A binocular head's two eyepiece sliders need a flat part that guides them sideways and closes the cast shell behind them. From the head's centre and the shell's rim, each slider has a guide block 32 mm wide and 31.75 mm high with corners of 4.5 mm radius, whose axis travels from 27.5 to 37.5 mm out; leaf springs pull each slider down on the part with 10 N and press the block against one long edge with 5 N. The sliders' skirts leave 122.6 x 46.6 mm of room and are open within 12.5 mm of x = 0, M3 screws come up through the rim at (±58, ±12), and a 14 x 18 mm beam splitter is bonded underneath on the centre. A rocker turns on a 3 mm pressed pin at the centre of the upper side, and a cover's legs are screwed with M2 at x = ±9.7 against faces at y = ±25.

Both eyepieces and the splitter are located from this plate, so it is one piece of 4 mm aluminium. The outline is laser-cut; the two windows and the splitter's nest are milled, because a laser edge is too rough to guide a slider. Anodising gives the sliding faces a hard skin.

Each window is 42 x 32 mm: the 32 mm block plus its 10 mm of travel, so the window's ends are also the stops. The block is 0.25 mm lower than the window, and the leaf spring takes up that play. Corners of 3 mm radius suit the cutter and clear the block's rounder ones.

The plate is 121.6 x 45.6 mm, 0.5 mm inside the skirts' lower edges. Two lugs, 24 mm wide, reach out to y = ±25 for the cover's screws. The nest is 14.1 mm wide and 0.5 mm deep; it sets the splitter's sideways place and its angle before bonding. Four millimetres give the M3 screws eight threads and leave room for M2 holes in the lugs' edges.

CAD program (build123d, mm):

```python
"""Face plate. The head's centre is x = y = 0; the shell's rim, on which the plate lies, is at z = 38, and the sliders are above."""

import math
from build123d import *

HEAD_H = 50
FLANGE_W = 126
FACE = 38
FACE_T = 4
FACE_CLIP = (5.5, 9)
SKIRT_T = 1.5
SKIRT_GAP = 0.2
EYE_X = 31.5
EYE_TRAVEL = (-4, 6)
BLOCK = 32
SPLIT = 14
XY = Plane.XY
XZ = Plane.XZ
UP = (0, 0, 1)
DOWN = (0, 0, -1)
CUT = Mode.SUBTRACT
SIDES = (-1, 1)
PITCH = {1.6: 0.35, 2: 0.4, 2.5: 0.45, 3: 0.5, 4: 0.7}


def tan(angle):
    return math.tan(math.radians(angle))


def facing(at, way, x=None):
    return Location(Plane(origin=at, z_dir=way, x_dir=x))


def outline(points):
    """A polygon; a third number rounds that corner."""
    turn = sum(a[0] * b[1] - b[0] * a[1] for a, b in zip(points, [*points[1:], points[0]]))
    with BuildSketch() as sketch:
        Polygon(*[p[:2] for p in (points if turn > 0 else points[::-1])], align=None)
        for x, y, r in [p for p in points if len(p) > 2 and p[2]]:
            fillet(sketch.vertices().sort_by_distance((x, y, 0))[0], r)
    return sketch.face()


def rect(x0, x1, y0, y1, r=0):
    return [(x0, y0, r), (x1, y0, r), (x1, y1, r), (x0, y1, r)]


def both(half):
    """The right half of an outline, and its mirror image."""
    return half + [(-p[0], *p[1:]) for p in half[::-1]]


def slab(shape, start, end, plane=XY, draft=0, mode=Mode.ADD):
    """Extrudes an outline between two heights over a plane; draft narrows it toward the end."""
    face = plane.offset(start) * (outline(shape) if isinstance(shape, list) else shape)
    return extrude(face if end > start else -face, abs(end - start), taper=draft, mode=mode)


def hole(at, along, d, depth, **more):
    return {"at": tuple(at), "along": tuple(along), "d": d, "depth": depth, **more}


def tapped(at, along, size, length, **more):
    """A hole for a screw that goes in by length."""
    pitch = more.get("pitch") or PITCH[size]
    return hole(at, along, round(size - pitch, 2), round(length + 4 * pitch + 0.1, 2), tap=size, tap_depth=round(length + 2 * pitch, 2), **more)


def drill(holes):
    tools = []
    for h in holes:
        r, depth, thread, sink = h.get("ream", h["d"]) / 2, h["depth"], h.get("tap", 0) / 2, h.get("countersink", 0) / 2
        mouth = [(sink, 0.5), (sink, 0), (thread or r, (thread or r) - sink)] if sink else [(thread or r, 0.5)]
        threaded = [(thread, -h["tap_depth"]), (r, -h["tap_depth"])] if thread else []
        profile = [(0, 0.5), *mouth, *threaded, (r, -depth), (0, -depth - r / tan(h.get("angle", 118) / 2))]
        tools.append(Solid.revolve(XZ * outline(profile), 360, Axis.Z).moved(facing(h["at"], -Vector(h["along"]))))
    add(tools, mode=CUT)


FACE_TOP = FACE + FACE_T
SHELL_SCREWS = [tapped((x * 58, y * 12, FACE), UP, 3, FACE_T) for x in SIDES for y in SIDES]


def face_outline(inset=0.0):
    x, y, (along, across) = FLANGE_W / 2 - inset, HEAD_H / 2 - inset, [clip * (1 - 0.08 * inset) for clip in FACE_CLIP]
    return both([(x - along, -y, 1.5), (x, across - y, 1.5), (x, y - across, 1.5), (x - along, y, 1.5)])


WINDOWS = [rect(*sorted(side * (EYE_X + t + s * BLOCK / 2) for t, s in zip(EYE_TRAVEL, SIDES)), -BLOCK / 2, BLOCK / 2, 3) for side in SIDES]
SPLITTER_NEST, NEST_DEPTH, LUG_X = rect(-SPLIT / 2 - 0.05, SPLIT / 2 + 0.05, -12.5, 12.5, 3.1), 0.5, 12
CENTRE_SCREWS = [tapped((x * 9.7, y * HEAD_H / 2, FACE + FACE_T / 2), (0, -y, 0), 2, 4.2) for x in SIDES for y in SIDES]
FACE_HOLES = [*SHELL_SCREWS, *CENTRE_SCREWS, hole((0, 0, FACE_TOP), DOWN, 2.85, 6, ream=3)]


def face_plate_flat():
    """It lies within the sliders' skirts; two lugs carry the centre cover."""
    return outline(face_outline(SKIRT_GAP + SKIRT_T + 0.5)) + outline(rect(-LUG_X, LUG_X, -HEAD_H / 2, HEAD_H / 2, 0.5))


with BuildPart() as p:
    slab(face_plate_flat(), FACE, FACE_TOP)
    for window in WINDOWS:
        slab(window, FACE, FACE_TOP, mode=CUT)
    slab(SPLITTER_NEST, FACE, FACE + NEST_DEPTH, mode=CUT)
    drill(FACE_HOLES)

result = p.part
```
